An attendant behind a desk exhibit must be able to slap a stop button without looking. Design the housing that holds this button on the base plate.

The button fits a 16 mm hole in a 3 mm panel. It has a 30 mm mushroom head and a ring nut 20 mm across behind the panel, and its body and solder tabs reach 34 mm below the panel's face. Measured from the housing's centre on the plate's top face, two screw holes lie 21 mm to the left and right; M3 countersunk screws come up through them and stand 5 mm proud. A lead 3 mm thick arrives along the plate from the front and must not be pulled off its tabs. The plate ends 22 mm behind the centre. Indoors, one piece a year.

For one small box with a cavity, ears and a cable slot, printing in nylon powder needs no tool and no second set-up. PA12 is tough enough for a palm.

The body is 32 mm square, so it stays 6 mm inside the plate's edge. It is 45 mm high: the button takes 34 mm of that, and the last 11 mm let the lead bend up to its tabs. Walls and top are 3 mm, which is the panel that the button expects, with a 16.3 mm hole. The underside is open, 26 mm square inside, so the 20 mm ring nut goes on from below with 3 mm round it.

Two ears, 7 mm high, carry 4 mm holes for heat-set M3 inserts, because screws would soon wear threads cut in nylon. A slot at the front, 2.8 mm wide and 3 mm high, lets the 3 mm lead in and pinches it between its sides by only 0.2 mm. Sintered nylon strays by about 0.3 mm, so the slot alone may not grip at all and can't be trusted to keep a tug off the solder. Before the housing is screwed down, a cable tie 2.5 mm wide is therefore drawn tight round the lead just inside the wall, its head upward and some slack left to the tabs: the head is too big for the slot, so the wall takes the tug.

The part in CadQuery (millimetres):

```python
"""Stop pod. Open below; the button stands on top, where a palm reaches it from behind."""

import cadquery as cq

POD_SCREWS = [(-21, 0), (21, 0)]
POD_W = 32
POD_H = 45
POD_WALL = 3
STOP_D = 16

half, inside = POD_W / 2, POD_W / 2 - POD_WALL

foot = (
    cq.Workplane("XY")
    .rect(POD_SCREWS[1][0] - POD_SCREWS[0][0] + 10, 12)
    .extrude(7)
    .edges("|Z")
    .fillet(3)
)
shell = cq.Workplane("XY").rect(POD_W, POD_W).extrude(POD_H).edges("|Z").fillet(4)
cavity = (
    cq.Workplane("XY")
    .rect(2 * inside, 2 * inside)
    .extrude(POD_H - POD_WALL)
    .edges("|Z")
    .fillet(1)
)
# the lead's way in, open toward the base; a cable tie just inside takes the tug
lead = cq.Workplane("XY").center(0, -(half + inside) / 2).rect(2.8, POD_WALL).extrude(3)
button = cq.Workplane("XY").circle((STOP_D + 0.3) / 2).extrude(POD_H)
screws = cq.Workplane("XY").pushPoints(POD_SCREWS).circle(4 / 2).extrude(7)

result = foot.union(shell).cut(cavity).cut(lead).cut(button).cut(screws)
```
